- Carries one ring of eight magnet tiles on a servo motor's rotor and closes their magnetic circuit. Two cores sit end to end.
- Shaft seat 36.04 across. A key 10 wide stands to 21 from the axis and reaches into both cores.
- Tiles: inner radius 31, 31.4 long, bonded on. Their edges leave parallel gaps of 1.7 between neighbours, and they must be located while the glue sets.
- The motor cogs every 15°. To cancel that, the two rings of tiles must stand 7.5° apart.
- Both cores together fill 63 of length.
- Torque 18 N m peak over the pair, at up to 2,500 r/min.
- 10,000 cores a year, and stores want a single part number.

One part number has to give two magnet positions. I set the keyway 3.75° off a locating rib. Turned end for end, the same core puts its ribs 3.75° the other way, and the pair is 7.5° apart.

Eight ribs, 1.6 wide and 1.2 high, fit the 1.7 mm gaps and locate the tiles. Milling them would be slow; pressing from iron powder gives ribs and keyway in one stroke, and 10,000 a year carries the tool. The section is constant along its 31.5 mm, as pressing likes it.

Only the bore needs accuracy. It is sintered 1 mm small and turned to 36, a press fit of 0.04 on the shaft, with a lead-in at both ends because either may go on first.

The keyway reaches 21.3 mm from the axis and leaves 9.7 mm of steel to the magnets. At 18 N m the key's flank bears about 7 MPa.

The model, in FreeCAD:

```python
"""Rotor core."""

import FreeCAD as App
import Part
from FreeCAD import Vector

LEAD_IN = 0.5
SHEET_T = 0.5
SHEETS = 126
STACK_L = SHEET_T * SHEETS
POLES, STAGGER = 8, 7.5
CORE_D = 62
CORE_SEAT_D = 36
CORE_L = STACK_L / 2
CORE_RIB_W, CORE_RIB_H = 1.6, 1.2
CORE_KEY = (10, 8, 56)
CORE_KEYWAY_TOP = 21.3


def section(points):
    """Half a section to revolve about Z, from corners (radius, z)."""
    # Drawn on the keyway's side, so that the seam falls in the keyway
    corners = [Vector(0, -r, z) for r, z in points]
    return Part.Face(Part.makePolygon(corners + corners[:1]))


def rounded_bar(width, depth, length, radius, corner):
    """An upright bar with its four long edges rounded."""
    bar = Part.makeBox(width, depth, length, corner)
    return bar.makeFillet(radius, [e for e in bar.Edges if e.BoundBox.ZLength > length / 2])


def core_blank(length):
    """The keyway lies half the stagger off a rib, so that a core turned end for end is staggered."""
    rib = rounded_bar(2 * CORE_RIB_H, CORE_RIB_W, length, 0.3,
                      Vector(CORE_D / 2 - CORE_RIB_H, -CORE_RIB_W / 2, 0))
    ribs = [rib.rotated(Vector(0, 0, 0), Vector(0, 0, 1), STAGGER / 2 + i * 360 / POLES)
            for i in range(POLES)]
    keyway_w = CORE_KEY[0] + 0.05
    keyway = rounded_bar(keyway_w, CORE_KEYWAY_TOP, length, 0.3,
                         Vector(-keyway_w / 2, -CORE_KEYWAY_TOP, 0))
    return Part.makeCylinder(CORE_D / 2, length).multiFuse(ribs).removeSplitter().cut(keyway)


def ring_bore(bore, length):
    """A bore with a lead-in at each end."""
    r = bore / 2
    return [(r + LEAD_IN, length), (r, length - LEAD_IN), (r, LEAD_IN), (r + LEAD_IN, 0)]


seat = section([(0, CORE_L), *ring_bore(CORE_SEAT_D, CORE_L), (0, 0)])
seat = seat.revolve(Vector(0, 0, 0), Vector(0, 0, 1), 360)

result = core_blank(CORE_L).cut(seat).removeSplitter()
Part.show(result)
```
